Behind this side panel of a driverless tractor lie the battery's disconnect and a brake's hand release, so one person must get it off with bare hands. It fills an opening 1,196 mm long between nose and tail seals, and from a lower seam at 1,180 mm above ground to an upper one at 1,670; the body is upright at 785 mm from the centreline up to 1,400 mm, and from there leans in by 10°. Three steel arches stand behind it, 20, 688 and 1,176 mm from the front edge, with M6 threads at heights of 1,225 and 1,625 mm; a radar that guards against people looks out through the panel, sun and rain fall on it, and 50 are needed a year.

The radar needs a skin it can see through, and a panel handled in the field should be light. 4 mm ASA over 1.2 × 0.49 m weighs about 2.5 kg, easy to hold with one hand while the other turns the screws.

The panel has one feature, the 10° crease at waist height. I thermoform it, which gives a soft crease that matches the neighbouring covers and makes the sheet stiffer along its length. The edges stop 2 mm short of each seam's middle, which leaves a 4 mm gap for the seals above and below.

Six holes, two at each arch, hold it flat against the seals. They are 12 mm wide for M6 thumb screws: the panel can grow 3 mm each way, and it goes back on without hunting for the threads. The sun asks for that: ASA grows about 0.095 mm per metre and kelvin, so 40 K stretches the 1,156 mm between the outer arches by 4.4 mm, or 2.2 mm each way. Holes of 9 mm would give only 1.5 mm. The screws' heads, 24 mm wide, cover the holes.

The panel sits flush, with seals round its edges and the arches behind, so with the screws out there would be nothing to pull it off by. It therefore gets a plastic bridge handle on two M6 screws, through 6.6 mm holes 600 mm from the front edge and 1,240 and 1,360 mm above ground. There it is near the panel's middle and out of the view of the radar, which sits 298 mm from that edge.

CAD program (CadQuery, mm):

```python
"""Left door. It comes off by hand, for the battery's disconnect and a brake's release.

x runs from the machine's centreline to its left, y backward and z up from the ground; the door's front edge lies at y = -398.
"""

import math
import cadquery as cq

WALL = 4
HALF, SILL, WAIST = 785, 705, 1400
SHOULDER = (733, 1695)
ROOF_SEAM, SEAM_FRONT, SEAM_REAR, SEAM_GAP = 1670, -400, 800, 4
MIDDLE_Y = (SEAM_FRONT + SEAM_GAP / 2, SEAM_REAR - SEAM_GAP / 2)  # roof, doors and sides
DOOR_SEAM = 1180  # just above the tracks
PANEL_HOLE = 12  # wide for M6, for the panel to grow in the sun
HANDLE_HOLE, HANDLE_Y, HANDLE_ZS = 6.6, 202, (1240, 1360)  # for a bridge handle, clear of the arches and the radar's view
TRIM = 20  # formed beyond each trimmed edge
HEM = SILL - TRIM


def side_x(z):
    """Half the width of the body between waist and shoulder."""
    return HALF + (SHOULDER[0] - HALF) * (z - WAIST) / (SHOULDER[1] - WAIST)


HOOP_YS = (SEAM_FRONT + 22, 290, SEAM_REAR - 22)
CREASE = 14  # half the width of a crease
LEAN = math.atan2(HALF - SHOULDER[0], SHOULDER[1] - WAIST)  # of the door above the waist
COS, SIN = math.cos(LEAN), math.sin(LEAN)


def crease_reach(length):
    """How far the blend at the waist runs into a flat of that length."""
    return 0.42 * length * math.tanh(CREASE / (0.42 * length))


below = crease_reach(WAIST - HEM)
above = crease_reach((ROOF_SEAM + TRIM - WAIST) / COS)
bottom, top = DOOR_SEAM + SEAM_GAP / 2, ROOF_SEAM - SEAM_GAP / 2

# poles of the blend at the waist, outside and inside
outer = [(HALF, WAIST - below), (HALF, WAIST), (HALF - above * SIN, WAIST + above * COS)]
inner = [
    (HALF - WALL, WAIST - below),
    (HALF - WALL, WAIST - WALL * math.tan(LEAN / 2)),
    (outer[2][0] - WALL * COS, outer[2][1] - WALL * SIN),
]

door = (
    cq.Workplane("XZ", origin=(0, MIDDLE_Y[1], 0))
    .moveTo(HALF, bottom)
    .lineTo(*outer[0])
    .bezier(outer[1:], includeCurrent=True)
    .lineTo(side_x(top), top)
    .lineTo(side_x(top) - WALL / COS, top)
    .lineTo(*inner[2])
    .bezier([inner[1], inner[0]], includeCurrent=True)
    .lineTo(HALF - WALL, bottom)
    .close()
    .extrude(MIDDLE_Y[1] - MIDDLE_Y[0])
)

# screws to the hoops, below and above the waist
lower_z, upper_z = DOOR_SEAM + 45, ROOF_SEAM - 45
lower_side = cq.Workplane("YZ", origin=(HALF + 3, 0, 0))
upper_side = cq.Workplane(
    cq.Plane(origin=(side_x(upper_z), 0, upper_z), xDir=(0, 1, 0), normal=(COS, 0, SIN))
).workplane(offset=3)
door = (
    door.copyWorkplane(lower_side)
    .pushPoints([(y, lower_z) for y in HOOP_YS])
    .hole(PANEL_HOLE, WALL + 5)
    .copyWorkplane(upper_side)
    .pushPoints([(y, 0) for y in HOOP_YS])
    .hole(PANEL_HOLE, WALL + 5)
)

# handle
door = (
    door.copyWorkplane(lower_side)
    .pushPoints([(HANDLE_Y, z) for z in HANDLE_ZS])
    .hole(HANDLE_HOLE, WALL + 5)
)

result = door
```
